- Keeps the inner rings of two opposed taper roller bearings apart on a gearbox pinion shaft, and so sets their play.
- The shaft seat is 25.012 mm in diameter.
- From the front ring's inner face as datum, the rear ring's face is nominally 40.25 mm away. The true distance varies with each set of bearings and housing.
- A locknut clamps rings and spacer solid; allow 20 kN.
- The bearings must end with no end play.
- Circlip lugs in the housing leave a free circle of 40 mm round the shaft.
- Oil reaches both bearings through the space round the spacer.
- 1,500 a year.

No fixed length can give zero end play on every gearbox, because bearings and housing vary. The spacer is therefore a plain ring, drawn at its nominal 40.25 mm but turned from C45 bar to 41.5 mm and ground down to the stack measured on each unit. Flat, open ends make that a simple grinding job; the 0.5 mm chamfers are cut again afterwards.

The extra length is needed. Within normal tolerances each bearing may be 0.2 mm wider overall and its inner ring 0.12 mm narrower, so two bearings can ask for 0.64 mm more than nominal, or 40.89 mm. The other 0.61 mm is for the housing and its shims. A ring that is too short would let the locknut overload the rollers.

The 25.2 mm bore slides over the seat with about 0.2 mm of play, so the ring faces align it and not the shaft. An outside of 31 mm leaves 4.5 mm to the circlip lugs, where the oil passes.

The 0.5 mm chamfers reduce the end faces to 30 by 26.2 mm, or 168 mm². There 20 kN gives 119 MPa, well within what C45 bears unhardened.

CAD program (CadQuery, mm):

```python
"""Cone spacer."""

import cadquery as cq

PINION_BEARING = (25, 52, 16.25, 15, 13)  # 30205
PINION_BACK = 48
PINION_REAR_CUP = 102
PINION_REAR_CONE = PINION_REAR_CUP + PINION_BEARING[2]
CONE_SPACER_Z, CONE_SPACER_D = PINION_BACK + PINION_BEARING[3], 31
CONE_SPACER_L = PINION_REAR_CONE - PINION_BEARING[3] - CONE_SPACER_Z  # nominal: it is ground to the measured stack, for no end play

spacer = (
    cq.Workplane("XY")
    .circle(CONE_SPACER_D / 2)
    .circle((PINION_BEARING[0] + 0.2) / 2)
    .extrude(CONE_SPACER_L)
    .edges("%CIRCLE")
    .chamfer(0.5)
)

result = spacer
```
